This piece joins a robot's forearm to its lower arm, is tilted by a link at its tail, and encloses the gears of two wrist motors. Datum: elbow axis z, positive right; x along the forearm, y up.

- Elbow: fork faces z ±97; pin 70 in two pressed bushes, 80 outside.
- Tail pin at (-400, 0): seat 72, faces z -170 and -80, six M10 on 96 from 30°. With the arms folded, the link pulls 89 kN at z -45, toward the elbow and 18° below the tail's line.
- Forearm: face x 45, axis y 180; seat 156 x 10, twelve M10 on 204 from 15°, dowel 8 at y 274.
- Motors: face x -170, (y, z) = (141, 67.5) and (219, -67.5); pilot 110, four M8 on 145 at 45°.
- Gears: 94 across on the forearm's axis, 70 on the motors'.
- Hose tube 22 at (y, z) = (235.4, 32).
- Side guard: z 136, M10 at (-150, 50) and (-150, 82); M8 bosses at (-132, 205), (-122, 160).
- Grease ports M10 x 1; 39 mm harness passes behind the elbow.

It hangs at the end of the lower arm, where each kilogram loads the shoulder, so I choose aluminium. The shape is a hollow gear case with a solid tail, which means a sand casting with cores, in A356 heat treated to T6.

The link pulls 35 beside the tail's inner face. The tail's eye is therefore 120 across and 90 long, to seat the pin over its full length. A haunch leads the tail's upper edge into the floor and side of the case, under the upper motor. I still estimate 138 MPa at the corner by the eye at peak, against 165 at yield; that is to be tested.

The case has walls of about 11 to 21 round the gears. Both motors share one milled face. Their gears mesh with those on the forearm's axis, whose seat is bored from the opposite face, so pilots and seat are to be bored in one clamping, with the table turned by 180°. The elbow's bushes sit in 35 mm deep seats between faces at z ±92, which leaves 5 to the fork. An opening behind the elbow lets the harness through.

The motor screws' holes are threaded 16 deep and drilled to 19.75. At that depth, the one at (y, z) = (89.7, 118.8) would cut 0.7 into the thread of the upper guard screw. I therefore drill this hole only 16 deep and thread it 14 deep with a bottoming tap, which leaves 0.9 between the two. Its M8 x 25 screw passes through the motor's 12 mm flange and reaches 13 deep.

CAD program (CadQuery, mm):

```python
"""Elbow housing."""

import math
import cadquery as cq

CRANK_L = 400  # crank and forearm tail, pin to pin
FORE_RISE = 180
LINK_Z = -45  # the rear link's plane, left of the forearm
DRAFT = 1.5
SLOPE = math.tan(math.radians(DRAFT))
STOCK = 4  # on cast faces that are machined
LEAD_IN = 0.8  # chamfer of seats, spigots and shaft ends
GRIP = 0.03
PITCH = {8: 1.25, 10: 1.5}
PZ = cq.Plane((0, 0, 0), (1, 0, 0), (0, 0, 1))  # u, v = x, y
NZ = cq.Plane((0, 0, 0), (1, 0, 0), (0, 0, -1))  # u, v = x, -y
PX = cq.Plane((0, 0, 0), (0, 1, 0), (1, 0, 0))  # u, v = y, z
NX = cq.Plane((0, 0, 0), (0, 1, 0), (-1, 0, 0))  # u, v = y, -z
MIDDLE = [(0, 0)]
PORT_D, PORT_PITCH = 10, 1  # grease ports, for DIN 71412 nipples and DIN 908 plugs


def polar(radius, angle, about=(0, 0)):
    return about[0] + radius * math.cos(math.radians(angle)), about[1] + radius * math.sin(math.radians(angle))


def ring_of(d, count, start=0, about=(0, 0)):
    return [polar(d / 2, start + k * 360 / count, about) for k in range(count)]


def flipped(points):
    """The same points seen from the opposite side."""
    return [(u, -v) for u, v in points]


def oblong(u0, u1, v0, v1, radius):
    return [(u0, v0, radius), (u1, v0, radius), (u1, v1, radius), (u0, v1, radius)]


def outline(corners, inset=0.0, plane="XY", z=0.0):
    """A closed wire of lines and arcs through corners (x, y, radius), moved inward by inset."""
    spots = [cq.Vector(c[0], c[1], 0) for c in corners]
    sense = math.copysign(1, sum(a.cross(b).z for a, b in zip(spots, spots[1:] + spots[:1])))
    bends = []
    for k, spot in enumerate(spots):
        into, out = (spot - spots[k - 1]).normalized(), (spots[(k + 1) % len(spots)] - spot).normalized()
        turn = math.atan2(into.cross(out).z, into.dot(out))
        spot = spot + cq.Vector(0, 0, sense).cross(into + out).normalized() * (inset / math.cos(turn / 2))
        radius = corners[k][2] - inset * math.copysign(1, turn * sense) if corners[k][2:] and corners[k][2] else 0
        run = radius * math.tan(abs(turn) / 2)
        crown = spot + (out - into).normalized() * (radius * (1 / math.cos(turn / 2) - 1)) if radius else None
        bends.append((spot - into * run, crown, spot + out * run))
    first = bends[0][0]
    wire = cq.Workplane(plane).workplane(offset=z).moveTo(first.x, first.y)
    for (_, crown, end), (following, _, _) in zip(bends, bends[1:] + bends[:1]):
        if crown is not None:
            wire = wire.threePointArc(crown, end)
        if (following - end).Length > 1e-6:
            wire = wire.lineTo(following.x, following.y)
    return wire.close()


def turned(profile):
    """A solid of revolution about z through corners (radius, z, rounding)."""
    return outline(profile, plane="XZ").revolve(360, (0, 0, 0), (0, 1, 0))


def placed(tool, side, points):
    """Copies of a solid at points of a side."""
    shape = tool.val()
    return cq.Workplane(side).pushPoints(points).eachpoint(lambda loc: shape.moved(loc), True)


def slab(corners, z0, z1, parting, edge=0):
    """A cast plate: the outline lies at the parting, both halves have draft, and the rims are rounded by edge."""
    levels = sorted({z0, parting, z1})
    wires = [outline(corners, abs(z - parting) * SLOPE, z=z).val() for z in levels]
    solid = cq.Workplane(obj=cq.Solid.makeLoft(wires, True))
    if not edge:
        return solid
    rims = [z for z in (z0, z1) if z != parting]
    return solid.edges().filter(lambda e: any(abs(e.Center().z - z) < 1e-4 for z in rims)).fillet(edge)


def puck(d, z0, z1, parting, edge=0, at=(0, 0)):
    """A round cast boss, d across at the parting."""
    rim = [(d / 2 - abs(z - parting) * SLOPE, z, edge * (z != parting)) for z in sorted({z0, parting, z1})]
    return turned([(0, z0), *rim, (0, z1)]).translate((at[0], at[1], 0))


def beam(rows, parting, count=24):
    """A flowing body along x through rows (x, y0, y1, z0, z1, edge radius), with draft from the parting or, if that is None, from its middle."""
    rates = [[(v - u) / (b[0] - a[0]) for u, v in zip(a, b)] for a, b in zip(rows, rows[1:])]
    slopes = [rates[0], *([2 * p * q / (p + q) if p * q > 0 else 0 for p, q in zip(a, b)] for a, b in zip(rates, rates[1:])), rates[-1]]
    sections = []
    for i in range(count):
        x = rows[0][0] + (rows[-1][0] - rows[0][0]) * i / (count - 1)
        k = max(j for j in range(len(rows) - 1) if rows[j][0] <= x)
        h = rows[k + 1][0] - rows[k][0]
        t = (x - rows[k][0]) / h
        x, y0, y1, z0, z1, edge = [(1 + 2 * t) * (1 - t) ** 2 * a + t * (1 - t) ** 2 * h * p + t * t * (3 - 2 * t) * b + t * t * (t - 1) * h * q
                                   for a, b, p, q in zip(rows[k], rows[k + 1], slopes[k], slopes[k + 1])]
        widest = (z0 + z1) / 2 if parting is None else parting
        low, high = (widest - z0) * SLOPE, (z1 - widest) * SLOPE
        corners = [(y0 + low, z0, edge), (y1 - low, z0, edge), (y1, widest), (y1 - high, z1, edge), (y0 + high, z1, edge), (y0, widest)]
        sections.append(outline(corners, plane="YZ", z=x).val())
    return cq.Workplane(obj=cq.Solid.makeLoft(sections))


def tap_drill(d, pitch=None):
    return round(d - (pitch or PITCH[d]) + 0.001, 1)


def tap_runout(d, pitch=None):
    """How far the drilled hole goes on under a thread."""
    return 3 * (pitch or PITCH[d])


def facing(side, at, d, top, floor):
    return cq.Workplane(side).workplane(offset=floor).moveTo(*at).circle(d / 2).extrude(top - floor)


def pocket(side, corners, top, floor):
    return outline(corners, plane=side, z=floor).extrude(top - floor)


def seat(side, points, d, top, floor, lead_in=False):
    r = d / 2
    mouth = [(r, top - LEAD_IN), (r + LEAD_IN, top)] if lead_in else [(r, top)]
    return placed(turned([(0, floor), (r, floor), *mouth, (0, top)]), side, points)


def drilled(side, points, d, top, depth):
    r, floor = d / 2, top - depth
    tip = floor - r * math.tan(math.radians(20))
    return placed(turned([(0, tip), (r, floor), (r, top), (0, top)]), side, points)


def tapped(side, points, d, top, depth, pitch=None, runout=None):
    r, floor = tap_drill(d, pitch) / 2, top - depth
    end = floor - (runout or tap_runout(d, pitch))
    tip = end - r * math.tan(math.radians(20))
    return placed(turned([(0, tip), (r, end), (r, floor), (d / 2, floor), (d / 2, top), (0, top)]), side, points)


def port(side, points, top, depth):
    return tapped(side, points, PORT_D, top, depth, PORT_PITCH)


WRIST_MOTOR_PILOT, WRIST_MOTOR_BOLTS = 110, 145
EYE_W = 66
FORK_PLAY = 2
TAIL_EYE_D = 120
TAIL_SEAT_D = 72
TAIL_BOLTS = ring_of(96, 6, 30)
PIN_AT = (-CRANK_L, 0)
MOTOR_X, FORE_X, BOSS_Z, FORE_FLANGE, FORE_PILOT = -170, 45, 92, 224, 156
TAIL_IN, TAIL_OUT = LINK_Z - EYE_W / 2 - FORK_PLAY, -170
ELBOW_BUSH_D = 80
SPUR_MODULE, MOTOR_TEETH, SHAFT_TEETH, MOTOR_SLANT = 2, 33, 45, 30
FORE_AXIS = (FORE_RISE, 0)
WRIST_MOTORS = [polar(SPUR_MODULE * (MOTOR_TEETH + SHAFT_TEETH) / 2, a + MOTOR_SLANT, FORE_AXIS) for a in (90, 270)]
HOSE_R, HOSE_TUBE_D = 64, 22
HOSE_AT = polar(HOSE_R, MOTOR_SLANT, FORE_AXIS)
FORE_BOLTS = ring_of(204, 12, 15)  # for screws drawn to 34 kN; their washers press on the forearm's flange, not on this casting
DOWEL_D = 8
DOWEL_IN = 12
FORE_DOWEL = (94, 0)
CASE_ROWS = [(MOTOR_X - 12, 70, 290, -138, 138, 22), (-150, 72, 288, -136, 136, 26), (-100, 80, 282, -120, 120, 44),
             (-40, 82, 278, -100, 100, 70), (30, 82, 278, -97, 97, 90)]
CASE_ROOM = [(-158, 90, 270, -116, 116, 12), (-100, 93, 267, -108, 108, 36), (-40, 96, 264, -86, 86, 62), (20, 102, 258, -78, 78, 73)]
TAIL_ROWS = [(-CRANK_L - 5, -54, 54, -162, -84, 8), (-300, -57, 60, -148, -83, 9), (-240, -53, 61, -132, -65, 22), (-170, -53, 62, -106, -40, 14), (-90, -52, 62, -76, -40, 8)]
HAUNCH_ROWS = [(-340, 0, 50, -144, -94, 12), (-290, 0, 66, -139, -85, 14), (-240, 5, 79, -129, -68, 18), (-195, 28, 98, -122, -47, 22), (-165, 46, 134, -133, -2, 24),
               (-135, 62, 138, -124, 8, 24), (-100, 86, 146, -96, 8, 24)]
KNUCKLE = [(-166, 112, 14), (-176, -54, 30), (30, -60, 40), (36, 140, 14)]
GUARD_Z, GUARD_BOLTS = 136, [(-150, 50), (-150, 82)]
MOTOR_SCREWS = [p for at in flipped(WRIST_MOTORS) for p in ring_of(WRIST_MOTOR_BOLTS, 4, 45, at)]  # the third points at the upper guard screw
CASE_GREASE, CASE_BOSSES, CASE_BOSS_Z = (-31, 189), [(-132, 205), (-122, 160)], 136
HOUSING_CUTS = [
    # forearm face, bearing plate seat and mouth
    facing(PX, FORE_AXIS, FORE_FLANGE + 8, FORE_X + 9, FORE_X),
    seat(PX, [FORE_AXIS], FORE_PILOT, FORE_X, FORE_X - 10, lead_in=True),
    seat(PX, [FORE_AXIS], 151, FORE_X - 10, 10),
    # forearm screws and dowel
    tapped(PX, [(FORE_RISE + u, v) for u, v in FORE_BOLTS], 10, FORE_X, 26),
    drilled(PX, [(FORE_RISE + FORE_DOWEL[0], 0)], DOWEL_D, FORE_X, DOWEL_IN),
    # motor face, motor pilots and pinion ways
    pocket(NX, [(68, -155, 11), (305, -155, 11), (305, 155, 11), (150, 155, 11), (150, 4, 30), (58, 4, 11)], -MOTOR_X + 8, -MOTOR_X),
    seat(NX, flipped(WRIST_MOTORS), WRIST_MOTOR_PILOT, -MOTOR_X, -MOTOR_X - 6, lead_in=True),
    seat(NX, flipped(WRIST_MOTORS), 76, -MOTOR_X - 6, -MOTOR_X - 16),
    # motor screws
    tapped(NX, MOTOR_SCREWS[:2] + MOTOR_SCREWS[3:], 8, -MOTOR_X, 16),
    tapped(NX, MOTOR_SCREWS[2:3], 8, -MOTOR_X, 14, runout=2),  # with a bottoming tap; ends 0.9 from the guard screw's thread
    # hose tube
    drilled(NX, flipped([HOSE_AT]), HOSE_TUBE_D, -MOTOR_X, 16),
    # boss faces and bush seats
    *[cut for side in (PZ, NZ) for cut in (
        seat(side, MIDDLE, 150, BOSS_Z + STOCK + 1, BOSS_Z),
        seat(side, MIDDLE, ELBOW_BUSH_D - GRIP, BOSS_Z, 52, lead_in=True))],
    # tail, inside and outside, with its pin bore and screws
    seat(PZ, [PIN_AT], TAIL_EYE_D + 10, TAIL_IN + STOCK + 1, TAIL_IN),
    facing(NZ, PIN_AT, TAIL_EYE_D + 6, -TAIL_OUT + STOCK + 1, -TAIL_OUT),
    seat(NZ, [PIN_AT], TAIL_SEAT_D, -TAIL_OUT, -TAIL_IN - 5, lead_in=True),
    tapped(NZ, [(u - CRANK_L, v) for u, v in TAIL_BOLTS], 10, -TAIL_OUT, 27),
    # guard seat and screws
    pocket(PZ, oblong(-200, -122, 15, 112, 11), GUARD_Z + 8, GUARD_Z),
    tapped(PZ, GUARD_BOLTS, 10, GUARD_Z, 22),
    # equipment bosses
    seat(PZ, CASE_BOSSES, 24, CASE_BOSS_Z + 4, CASE_BOSS_Z),
    tapped(PZ, CASE_BOSSES, 8, CASE_BOSS_Z, 14),
    # grease ports
    *[cut for side, seen in ((PZ, list), (NZ, flipped)) for cut in (
        seat(side, seen([CASE_GREASE]), 22, 107, 104),
        port(side, seen([CASE_GREASE]), 104, 26))],
]


def elbow_housing_skin():
    flange = turned([(0, 2), (FORE_FLANGE / 2, 8, 8), (FORE_FLANGE / 2, FORE_X + 3, 2), (0, FORE_X + 7)])
    skin = (
        beam(CASE_ROWS, 0, 12)
        .intersect(slab(oblong(MOTOR_X - 7, 60, 40, 320, 0), -150, 150, 0))
        .union(placed(flange, PX, [FORE_AXIS]))
        .union(slab(KNUCKLE, -82, 82, 0, 10))
        .union(puck(146, -BOSS_Z - STOCK, BOSS_Z + STOCK, 0, 5))
        .union(beam(TAIL_ROWS, None, 12))
        .union(beam(HAUNCH_ROWS, None, 17))
        .union(puck(TAIL_EYE_D, TAIL_OUT - 3, TAIL_IN + 3, -110, 6, PIN_AT))
    )
    for at in CASE_BOSSES:
        skin = skin.union(puck(32, 90, CASE_BOSS_Z + 2, 90, 3, at))
    return (
        skin
        .union(slab(oblong(-172, -128, 28, 104, 14), 0, GUARD_Z + STOCK, 0, 4))
        .union(puck(36, -106, 106, 0, 3, CASE_GREASE))
    )


def elbow_housing_room():
    return (
        beam(CASE_ROOM, 0, 10)
        .union(placed(turned([(0, 0), (71, 0), (71, 120), (0, 124)]), PX, [FORE_AXIS]))
        .union(slab(oblong(-230, -80, -100, 56, 20), -43, 66, 0, 10))
        .union(slab(oblong(-146, 12, 67, 130, 16), -64, 64, 0, 10))
        .union(turned([(0, -130), (34, -130), (36, -58), (54, -52, 8), (55, 0), (54, 52, 8), (36, 58), (34, 130), (0, 130)]))
        .union(puck(TAIL_SEAT_D - 4, TAIL_OUT - 40, 0, 0, 0, PIN_AT))
    )


housing = elbow_housing_skin().cut(elbow_housing_room())
for cut in HOUSING_CUTS:
    housing = housing.cut(cut, clean=False)

result = housing
```
